A lift carriage must tell three slot sensors where it is: bottom, origin and top. Design the vane that breaks their light beams.

It mounts on the narrow edge of the carriage plate, which is 12 mm thick. Datum: the edge face, at the plate's front surface (x = 0), midway in height between two M3 threads. The threads are at x = 6 mm and z = ±5 mm.

The sensors' slots are 5 mm wide, from 1.75 mm behind the edge face to 3.25 mm in front of it. They are open towards the plate from x = 41 and closed at x = 50. With the carriage at its lower end, the bottom beam lies at z = -8. At its upper end, the top beam lies at z = +8. Both must be broken from 2 mm before the end.

A rail block on the same carriage stands 1 mm behind the edge face. Speed is 250 mm/s and nothing touches the vane. 150 a year.

The slot is centred 0.75 mm in front of the edge face. A flat 1.5 mm plate screwed to that face therefore runs in the slot's middle, with 1.75 mm on both sides. It needs no bend, and it stays 1 mm clear of the rail block behind.

The height follows from the switching points: 8 mm to the beam plus 2 mm of lead is 10 mm each way, so 20 mm in all. The length is 48 mm. That reaches 7 mm into the slot and stops 2 mm short of its closed end.

Two 3.4 mm holes at x = 6 mm take M3 screws and keep the plate from turning. The corners are rounded to 1.5 mm.

I chose stainless 304, cut by laser. It is opaque, needs no paint that could flake in a cleanroom, and is stiff enough to stand 36 mm out from the carriage unsupported.

CAD program (CadQuery, mm):

```python
"""Sensor flag, drawn lying flat: x is the brief's x, y is the brief's height z, and z points out of the edge face, which is z = 0."""

import cadquery as cq

BACK_T = 12
FLAG_L = 48
FLAG_H = 20
FLAG_T = 1.5
CLEARANCE = {2.5: 2.9, 3: 3.4, 4: 4.5, 5: 5.5, 6: 6.6}

FLAG_SCREWS = (5, -5)

flag = (
    cq.Workplane("XY")
    .box(FLAG_L, FLAG_H, FLAG_T, centered=(False, True, False))
    .edges("|Z")
    .fillet(1.5)
    .faces(">Z")
    .workplane(origin=(0, 0, FLAG_T))
    .pushPoints([(BACK_T / 2, y) for y in FLAG_SCREWS])
    .hole(CLEARANCE[3])
)

result = flag
```
